Background: a robot's base has a rear opening of 176 × 150 mm, through which all its cables and its air enter. One part closes it and carries the connections.

It must take:
- the base's six M6 screws, at ±99 mm across and 0, ±80 mm in height from the opening's centre;
- two connector housings: cutout 86 × 35 mm, flange 113 × 43 mm, four M4 screws on 103 × 32 mm each;
- an air union with an M16 thread and a 19 mm hexagon;
- an M6 earth screw that makes metal contact;
- a hatch of 56 × 114 mm on two M4 screws 100 mm apart, through which a 46 × 84 mm circuit board passes;
- two M6 posts behind it, 68 mm apart on the level centre line, which hold the cable clamp. Their screw heads are 10 mm across.

Dusty indoor hall; 200 a year.

Everything has to fit between two columns of screws 198 mm apart, so the layout comes first. The connectors lie one above the other, 68 mm apart. That leaves 25 mm between their flanges, enough for the heads of the clamp posts' screws. The hatch stands upright beside them with 3.5 mm to spare; one post's screw head comes within 1 mm of it. Air and earth go below the hatch.

A flat plate with many openings suits laser cutting from S235 sheet, which needs no tool of its own. I make it 216 × 186 mm, which overlaps the opening by 20 mm at the sides and 18 mm above and below.

At 4 mm thick it takes the M4 threads directly, with more than five turns each, so connectors and hatch need no nuts. The hatch window is 50 × 88 mm, 2 mm clear all round the board. The plate is painted, with the earth point masked.

The model, in FreeCAD:

```python
"""Connector plate, drawn lying flat and seen from outside: x runs across and y up from the opening's centre, and z = 0 is the face that lies on the base."""

import FreeCAD as App
import Part
from FreeCAD import Vector

CLEAR = {3: 3.4, 4: 4.5, 5: 5.5, 6: 6.6, 8: 9, 10: 11, 12: 13.5, 16: 18}

PANEL_SCREWS = [(sy * 99, dz) for sy in (-1, 1) for dz in (-80, 0, 80)]
PANEL, PANEL_THICK = (216, 186), 4  # connector plate
SOCKETS, SOCKET_CUTOUT, SOCKET_HOLES = [(-28, 34), (-28, -34)], (86, 35), (103, 32)  # size 16B bulkhead housings
BOARD_AT = (60, 22)
HATCH_WINDOW = (50, 88)
HATCH_SCREWS = [(0, s * 50) for s in (-1, 1)]
EARTH_STUD, AIR_INLET, AIR_INLET_HOLE = (74, -60), (44, -58), 16.5
GRIP_AT = (-8, 0)
GRIP_POSTS = [(-34, 0), (34, 0)]


def rounded_block(size, radius, centre=(0, 0)):
    """A block as thick as the panel, with its upright edges rounded."""
    corner = Vector(centre[0] - size[0] / 2, centre[1] - size[1] / 2, 0)
    block = Part.makeBox(size[0], size[1], PANEL_THICK, corner)
    upright = [e for e in block.Edges if e.BoundBox.ZLength > PANEL_THICK / 2]
    return block.makeFillet(radius, upright)


def drill(spots, d):
    """Cylinders for through holes of diameter d."""
    return [Part.makeCylinder(d / 2, PANEL_THICK, Vector(x, y, 0)) for x, y in spots]


def grid(size, centre=(0, 0)):
    return [(centre[0] + sx * size[0] / 2, centre[1] + sy * size[1] / 2) for sx in (-1, 1) for sy in (-1, 1)]


SOCKET_SCREWS = [p for socket in SOCKETS for p in grid(SOCKET_HOLES, socket)]
# tapped holes: places and thread diameter
PANEL_TAPS = [(SOCKET_SCREWS, 4), ([EARTH_STUD], 6),
              ([(BOARD_AT[0] + x, BOARD_AT[1] + y) for x, y in HATCH_SCREWS], 4)]


def make_connector_plate():
    plate = rounded_block(PANEL, 10)
    cuts = [rounded_block(SOCKET_CUTOUT, 2, socket) for socket in SOCKETS]
    cuts.append(rounded_block(HATCH_WINDOW, 2, BOARD_AT))
    cuts += drill([AIR_INLET], AIR_INLET_HOLE)
    cuts += drill(PANEL_SCREWS + [(GRIP_AT[0] + x, GRIP_AT[1] + y) for x, y in GRIP_POSTS], CLEAR[6])
    for spots, d in PANEL_TAPS:
        cuts += drill(spots, d)
    return plate.cut(cuts)


result = make_connector_plate()
Part.show(result)
```
